Front shell of a 3.7 kg robot vacuum cleaner that meets furniture at 0.5 m/s. It slides back 5 mm and rocks 1°. 300,000 a year.

Datum C: on the floor, midway between the drive wheels.

- Cover at least 75° to each side, from about 15 to 80 mm high, within 190 mm of C.
- Two levers press its inner wall at radius 170, height 36, ±34.5°.
- It is guided between a ledge at height 75.7 and a faceplate at 78.6, its edge about 144 ahead, with a notch up to 66 wide for the receiver lens, which reaches back to 134.6 ahead in the middle. A slot in the ledge, 4.3 wide, runs from 140 to 130 ahead.
- Infrared panes, 1.2 thick, cover heights 37 to 64, as far as 77° to each side, flush.
- Behind them, six pairs of lenses at radius 159, height 47.5, 12 apart, at −54, −34, −13, 6, 41 and 54°, look out with 12° half angle. Light mustn't cross within a pair.
- A receiver lens, 21 across, stands 154 ahead, over a receiver 5 across.
- A strip closes it below height 18.4, screwed at radius 168.5, ±7.4, 22.5, 41.4 and 55.5°, and by a fifth pair 25.4 ahead and 166.2 to each side. Two pegs at radius 168.5, ±32°, locate it.

It takes knocks daily, so it is ABS with a 3 mm wall, injection-moulded. Its outer face leans by 0.6°.

The top turns inward into a flange, which slides between ledge and faceplate. It thins from 2.5 mm at its root to 2.1 mm at its edge, and to 1.9 mm at the tip of its tongue. A 4 mm peg under it runs in the slot and guides the stroke.

The panes lie in a recess 1.3 mm deep, which leaves 0.1 mm for adhesive. Behind it each lens has its own opening, 8.6 mm high. At the recess a beam has spread to 1.5 + 12.4 × tan 12° = 4.1 mm radius, just under half that height. A web of about 3.4 mm between the openings keeps the pair's light apart. The openings are cut the way three outer side cores leave. Two inner cores free the screw bosses.

A further pair of bosses lies 25 mm ahead of C. The panes' recess ends about 39 mm ahead, but the wall curves in and runs on to about 2 mm ahead, so it joins them: their centres lie 170.3 − 168.5 = 1.8 mm inside its inner face, and with a radius of at least 2.5 mm they overlap it by 0.7 mm or more. They hang from the shoulder.

The model, in build123d:

```python
"""Bumper. Forward is -y and the robot's left is +x; the origin is on the floor, 3 mm behind C."""

import math
from build123d import *

ADD, CUT, KEEP = Mode.ADD, Mode.SUBTRACT, Mode.INTERSECT
SIDES = (1, -1)  # left, right
DRAFT = 0.6
THICK = 3
SMALL_PILOT = 1.75
SMALL_CLEAR = 2.5
SMALL_BOSS = 5
BODY_Z = 15
SHOULDER_Z = 66
FACE_R = 147.5
IR_D = 3
PROXIMITY = [-54, -34, -13, 6, 41, 54]
PROXIMITY_Z = 44
PROXIMITY_PITCH = 12
BUMPER_R, BUMPER_Y, BUMPER_WALL, BUMPER_END_Y = 173.3, -3, THICK, -5
BUMPER_ARC, BUMPER_END_R = 79, 48  # beyond this angle the ends curve in
BAND_Z = 37
BAND_TOP = 64
BAND_T = 1.2
BAND_END = 77
RIDGE_R, RIDGE_Z, FLANGE_Z, FLANGE_TOP = 156, 80.4, 76, 78.5
STRIP_TOP = 18.4
STRIP_SCREW_R = 168.5
STRIP_SCREWS = [7.4, 22.5, 41.4, 55.5, 88]
STRIP_PEG = 32
STRIP_BOSS_TOP = 28
TURRET_Y, TURRET_D, TURRET_Z, HEIGHT = -157, 21, 82, 93
GUIDE_Y = -141
GUIDE_D = 4


def polar(r, angle, centre=(0, 0)):
    return centre[0] + r * math.cos(math.radians(angle)), centre[1] + r * math.sin(math.radians(angle))


def ahead(r, angle, y=0):
    """The point at radius r, so many degrees to the left of straight ahead."""
    return polar(r, angle - 90, (0, y))


def both(points):
    """The points on the left, each followed by its mirror image on the right."""
    return [(side * x, y) for x, y in points for side in SIDES]


def outline(*steps):
    """A closed outline through points; a pair of points is an arc through the first to the second, and three are a curve through them."""
    edges, here = [], steps[0]
    for step in (*steps[1:], steps[0]):
        arc = isinstance(step[0], tuple)
        end = step[-1] if arc else step
        if arc:
            edges.append(Edge.make_three_point_arc(here, *step) if len(step) == 2 else Edge.make_spline([Vector(p) for p in (here, *step)]))
        elif math.dist(here, end) > 1e-6:
            edges.append(Edge.make_line(here, end))
        here = end
    face = Face(Wire(edges))
    return face if face.normal_at().Z > 0 else Face(Wire([e.reversed() for e in edges[::-1]]))


def rect(x0, x1, y0, y1, r=0):
    (x0, x1), (y0, y1) = sorted((x0, x1)), sorted((y0, y1))
    face = outline((x0, y0), (x1, y0), (x1, y1), (x0, y1))
    return face.fillet_2d(r, face.vertices()) if r else face


def centred(w, h, at=(0, 0), r=0):
    return rect(at[0] - w / 2, at[0] + w / 2, at[1] - h / 2, at[1] + h / 2, r)


def disc(d, at=(0, 0)):
    return Face(Wire.make_circle(d / 2, Plane(origin=(*at, 0))))


def spun(shape, angle, at=(0, 0)):
    return Sketch([face.moved(Location((*at, 0), angle)) for face in shape.faces()])


def prism(shapes, z0, z1, lean=None, on=Plane.XY):
    """Outlines at z0, extruded to z1 and narrowing toward it. Low walls need no draft."""
    lean = (DRAFT if abs(z1 - z0) > 2.7 else 0) if lean is None else lean
    way, solids = Vector(0, 0, z1 - z0), []
    for face in (f for shape in (shapes if isinstance(shapes, list) else [shapes]) for f in shape.faces()):
        solid = Solid.extrude(face.moved(Location((0, 0, z0))), way)
        if lean:
            walls = [f for f in solid.faces() if abs(f.normal_at().Z) < 0.01]
            solid = solid.draft(walls, Plane(origin=(0, 0, z0), z_dir=way), lean)
        solids.append(solid.moved(on.location))
    return solids


def pad(shapes, z0, z1, lean=None, on=Plane.XY, mode=ADD):
    add(prism(shapes, z0, z1, lean, on), mode=mode)


def pocket(shapes, z0, z1, lean=None, on=Plane.XY):
    pad(shapes, z0, z1, lean, on, CUT)


def bosses(points, d, z0, z1, lean=None, on=Plane.XY):
    pad([disc(d, p) for p in points], z0, z1, lean, on)


def holes(points, d, z0, z1, lean=None, on=Plane.XY):
    """Cored holes, d across at z0; short ones need no draft."""
    pocket([disc(d, p) for p in points], z0, z1, 0.55 * (abs(z1 - z0) > 5) if lean is None else lean, on)


def common(solids, *limits):
    for limit in limits:
        solids = [piece for solid in solids for piece in (Compound([solid]) & limit).solids()]
    return solids


def ring(profile, at=(0, 0), start=0, arc=360):
    """A profile (radius, z) turned about an upright axis, from an angle to the left of straight ahead."""
    return Solid.revolve(profile.moved(Plane.XZ.location), arc, Axis.Z).moved(Location((*at, 0), start - 90))


def turned(profile, points=((0, 0),), start=0, arc=360, mode=ADD):
    add([ring(profile, p, start, arc) for p in points], mode=mode)


ACROSS, ALONG = Plane.YZ, Plane.XZ  # sketch planes: (y, z) extruded along +x; (x, z) extruded along -y


def tongue(clear=0):
    """The bumper's flange reaches in under the faceplate's front notch."""
    return outline((-38 - clear, -150), (38 + clear, -150), (15 + clear, -133 + clear), (-15 - clear, -133 + clear))


END_CENTRE = ahead(BUMPER_R - BUMPER_END_R, BUMPER_ARC, BUMPER_Y)


def on_bumper(r, angle):
    """A point on the bumper's left half, which follows its curved-in end."""
    return ahead(r, angle, BUMPER_Y) if angle <= BUMPER_ARC else polar(r - BUMPER_R + BUMPER_END_R, angle - 90, END_CENTRE)


BAND_END_Y = ahead(BUMPER_R - 1, BAND_END, BUMPER_Y)[1]
STRIP_POINTS, STRIP_PEGS = both([on_bumper(STRIP_SCREW_R, a) for a in STRIP_SCREWS]), both([on_bumper(STRIP_SCREW_R, STRIP_PEG)])
BEAMS_Z, APERTURE = PROXIMITY_Z + 2 + IR_D / 2, 8.6


def on_beam(r, angle, side):
    return polar(side * PROXIMITY_PITCH / 2, angle, ahead(r, angle, BUMPER_Y))


def round_bumper(profile):
    """A profile carried along the bumper's front arc and both its ends."""
    near = spun(profile, 0, (BUMPER_END_R - BUMPER_R, 0)).face()
    return [ring(profile, (0, BUMPER_Y), -BUMPER_ARC, 2 * BUMPER_ARC), ring(near, END_CENTRE, BUMPER_ARC, 50), ring(near, (-END_CENTRE[0], END_CENTRE[1]), -BUMPER_ARC - 50, 50)]


def bumper_r(z, inset=0):
    return BUMPER_R - inset - (z - BODY_Z) * math.tan(math.radians(DRAFT))


def band(clear=0):
    z0, z1 = BAND_Z + clear, BAND_TOP - clear
    out, back = (0, BAND_T) if clear else (-1, BAND_T + 0.1)  # the recess leaves room for adhesive
    return outline((bumper_r(z0, back), z0), (bumper_r(z0, out), z0), (bumper_r(z1, out), z1), (bumper_r(z1, back), z1))


def flange_edge():
    return disc(2 * FACE_R + 8, (0, 8)) - tongue()


def bumper_plan():
    return rect(-BUMPER_R - 5, BUMPER_R + 5, -BUMPER_R - 10, BUMPER_END_Y + 0.6)


def bumper_room():
    """All that lies within the middle of the bumper's wall."""
    r = BUMPER_R - 1
    return outline((126, 0), (r, 0), (r, SHOULDER_Z - 2), (167.7, 74), (RIDGE_R + 3, FLANGE_TOP - 1), (RIDGE_R + 3, HEIGHT), (126, HEIGHT))


r0 = 128
inner = lambda z: (bumper_r(z, BUMPER_WALL), z)
profile = outline((BUMPER_R - 1.4, BODY_Z), (BUMPER_R, BODY_Z), (bumper_r(SHOULDER_Z), SHOULDER_Z), ((168.6, 75.6), (RIDGE_R + 2, RIDGE_Z)), (RIDGE_R, RIDGE_Z), (RIDGE_R - 1.2, FLANGE_TOP), (r0, FLANGE_TOP), (r0, FLANGE_Z + 0.7), (RIDGE_R - 2, FLANGE_Z), (RIDGE_R + 3, FLANGE_Z - 0.1), ((166.8, 72.6), inner(SHOULDER_Z - 1)), inner(STRIP_TOP), (BUMPER_R - 1.45, STRIP_TOP))
turret = [(0, TURRET_Y)]
with BuildPart() as bumper:
    add(round_bumper(profile))
    pad(bumper_plan(), RIDGE_Z + 1, BODY_Z - 1, mode=KEEP)
    pocket(flange_edge(), BODY_Z, HEIGHT, 0)
    turned(outline((0, 76.8), (13.6, 76.8), ((12.9, 80), (TURRET_D / 2 + 0.9, TURRET_Z)), (0, TURRET_Z)), turret)
    holes(turret, TURRET_D + 0.1, TURRET_Z, FLANGE_TOP + 0.5)
    holes(turret, 5.15, FLANGE_TOP + 0.5, FLANGE_Z - 1)  # the receiver's seat
    bosses([(0, GUIDE_Y)], GUIDE_D, FLANGE_TOP - 1, FLANGE_Z - 3.5, 0)
    add(common([ring(band(), (0, BUMPER_Y), -BUMPER_ARC, 2 * BUMPER_ARC)], *prism(rect(-200, 200, -200, BAND_END_Y), BODY_Z, HEIGHT, 0)), mode=CUT)
    for angle in PROXIMITY:  # two apertures behind the band, with an opaque web between them, drawn the way their side core leaves
        for x, y in (on_beam(BUMPER_R - BUMPER_WALL + 0.4, angle, side) for side in SIDES):
            if abs(angle) < 45:
                pocket(centred(APERTURE * math.cos(math.radians(angle)), APERTURE, (x, BEAMS_Z), 2), -y - 8, -y + 10, 0, ALONG)
            else:
                pocket(centred(APERTURE * math.sin(math.radians(abs(angle))), APERTURE, (y, BEAMS_Z), 2), x - 9, x + 9, 0, ACROSS)
    bosses(STRIP_PEGS, SMALL_BOSS - 0.6, STRIP_TOP, STRIP_BOSS_TOP)
    bosses(STRIP_PEGS, SMALL_CLEAR - 0.1, STRIP_TOP, BODY_Z + 0.7, 0)  # they locate the strip
    bosses(STRIP_POINTS[:-2], SMALL_BOSS, STRIP_TOP, STRIP_BOSS_TOP)
    add(common(prism([disc(SMALL_BOSS + 1.2, p) for p in STRIP_POINTS[-2:]], FLANGE_Z, STRIP_TOP), Compound(round_bumper(bumper_room())[1:])))  # the end bosses hang from the shoulder
    holes(STRIP_POINTS, SMALL_PILOT, STRIP_TOP, STRIP_BOSS_TOP - 1.4)

result = bumper.part
```
